Turning a cabinet's door handle must drive two lock rods apart, one up and one down. A small gear on the handle's spindle does it.

- Spindle: 8 mm square, 6 mm long, beyond a 12 mm round shoulder.
- Racks on both rods: module 1, pressure angle 20°, 6 mm thick, starting level with the shoulder. Their pitch lines run 10 mm to the left and right of the spindle's axis.
- With the handle home, the spindle's flats stand upright and level, and each rack has a tooth gap level with the spindle's axis. The rods have end stops there and a quarter turn on.
- A quarter turn must move each rod by at least 15 mm.
- Screw bosses above and below leave 11.5 mm from the axis. Along the axis there are 6.9 mm.
- Torque: 100 N by hand at 120 mm is 12 N·m. If one rod sticks, its rack takes it all, 1.2 kN.
- The lock lies outside the door seal, in rain and dust, at −15 to +55 °C, and gets no regular care.
- 500 a year.

Pitch lines 20 mm apart and module 1 make 20 teeth. A quarter turn then moves each rod by 10 mm × π/2 = 15.7 mm. The tip diameter of 22 mm passes the screw bosses with 0.5 mm to spare.

The stuck rod decides the material. 1.2 kN on one tooth 6 mm wide, with a form factor of 0.32, gives 1200 / (6 × 1 × 0.32) = 625 MPa. Stainless 304 would yield at a third of that. Aged 17-4PH holds it and also resists the rain.

The gear is as thick as the racks, so the whole tooth width works. Its square hole of 8.1 mm slides on to the spindle, and about 3 mm of metal remain between the square's corners and the tooth roots. Teeth are thinned by 0.1 mm for backlash, which lets dust and small errors pass without jamming.

Blanks are cut from sheet by laser, square hole included, and hobbed in a stack on a square arbor. The arbor is timed to the hob, so that a tooth stands at the middle of each side of the square, as in the model: half a tooth pitch off, the handle would stop 9° from home. Ageing and passivation come last.

The model, in CadQuery:

```python
"""Lock pinion."""

import math
import cadquery as cq

MODULE = 1
PINION_TEETH = 20
BACKLASH = 0.1
SPINDLE_SQUARE = 8
PINION_R = MODULE * PINION_TEETH / 2
ROD_T = 6


def pinion_blank(r=PINION_R + MODULE):
    return (
        cq.Workplane("XY")
        .circle(r)
        .rect(SPINDLE_SQUARE + 0.1, SPINDLE_SQUARE + 0.1)
        .extrude(ROD_T)
    )


base, root, tip = PINION_R * math.cos(math.radians(20)), PINION_R - 1.25 * MODULE, PINION_R + MODULE


def flank(r, s):
    involute = lambda radius: math.tan(math.acos(base / radius)) - math.acos(base / radius)
    angle = (math.pi * MODULE / 4 - BACKLASH / 2) / PINION_R + involute(PINION_R) - involute(max(r, base))
    return r * math.cos(angle), s * r * math.sin(angle)


tooth = (
    cq.Workplane("XY")
    .moveTo(*flank(root - 0.5, -1))
    .lineTo(*flank(base, -1))
    .threePointArc(flank(PINION_R, -1), flank(tip, -1))
    .lineTo(*flank(tip, 1))
    .threePointArc(flank(PINION_R, 1), flank(base, 1))
    .lineTo(*flank(root - 0.5, 1))
    .close()
    .extrude(ROD_T)
)

pinion = pinion_blank(root)
for i in range(PINION_TEETH):
    pinion = pinion.union(tooth.rotate((0, 0, 0), (0, 0, 1), i * 360 / PINION_TEETH))

result = pinion
```
